This cover keeps water jets out of a motor's resolver chamber and comes off whenever the rental workshop changes the resolver. It seats on a ring face at the bottom of a recess 62 mm across and 5 mm deep, round a 50 H8 bore, with four M2.5 threads on a 56 mm circle at 45°, and nothing may stand more than 0.5 mm out of the recess. Ahead of that face, inside the bore, a spinning shaft with its nut ends at 1.5 mm, and fixed screw heads reaching out to 47.5 mm diameter end at 7 mm; the yearly need is 1,000.

A round cover in a round recess can be turned from 6061-T6 bar, then drilled in a jig.

The disc is 61.7 mm across and 2.5 mm thick. With 2.5 mm screw heads it fills the 5 mm recess, so nothing projects beyond the tolerances.

A 49.96 mm spigot carries the O-ring groove, which squeezes a 1.5 mm cord to 1.2 mm in the bore. The spigot is 5.5 mm long and stops 1.5 mm short of the fixed screw heads. It is hollowed to 43 mm, down to the seat face, which leaves the nut free and the shaft end 1.5 mm clear.

A squeezed O-ring grips, and a flush cover offers no edge to pull. Two M2.5 holes are therefore tapped through the rim, outside the seal. Two of the cover's own screws, driven into them, push it out without a lever marking the sealing bore.

The model, in CadQuery:

```python
"""Rear cover. z = 0 is the face that seats in the rear housing"""

import math
import cadquery as cq

CHAMFER = 0.5
M25 = 2.5
M25_CLEAR = 2.9
PLAY = 0.04  # comes off the spigot's diameter, so that it enters the bore
SPIGOT_L = 5.5
GLAND_DEEP = 1.2
GLAND_W = 2.15
GLAND_FROM = 1.5
CAVITY_D = 50
COVER_D, COVER_T, COVER_HOLLOW, COVER_CIRCLE = 61.7, 2.5, 43, 56


def polar(r, angle):
    return r * math.cos(math.radians(angle)), r * math.sin(math.radians(angle))


def circle_of(d, count, first):
    return [polar(d / 2, first + k * 360 / count) for k in range(count)]


COVER_HOLES = circle_of(COVER_CIRCLE, 4, 45)
JACK_HOLES = circle_of(COVER_CIRCLE, 2, 0)


def half_section(points):
    """The face between the axis and an outline of (diameter, z), to revolve about z."""
    return cq.Workplane("XZ").polyline([(d / 2, z) for d, z in points]).close()


def spigot(register, root, way):
    """Outline of a spigot with its O-ring gland, from its root to its tip."""
    d, floor = register - PLAY, register - 2 * GLAND_DEEP
    steps = [(d, 0), (d, GLAND_FROM), (floor, GLAND_FROM), (floor, GLAND_FROM + GLAND_W), (d, GLAND_FROM + GLAND_W), (d, SPIGOT_L - CHAMFER), (d - 2 * CHAMFER, SPIGOT_L)]
    return [(dia, root + way * z) for dia, z in steps]


cover = (
    half_section([
        (0, -COVER_T), (COVER_D - 2 * CHAMFER, -COVER_T), (COVER_D, CHAMFER - COVER_T), (COVER_D, 0), *spigot(CAVITY_D, 0, 1),
        (COVER_HOLLOW, SPIGOT_L), (COVER_HOLLOW, 0), (0, 0)])
    .revolve(360, (0, 0), (0, 1))
    .copyWorkplane(cq.Workplane("XY"))
    .pushPoints(COVER_HOLES)
    .hole(M25_CLEAR, COVER_T)
    .pushPoints(JACK_HOLES)  # tapped, outside the O-ring: two of its own screws jack the cover out
    .hole(M25, COVER_T)
)

result = cover
```
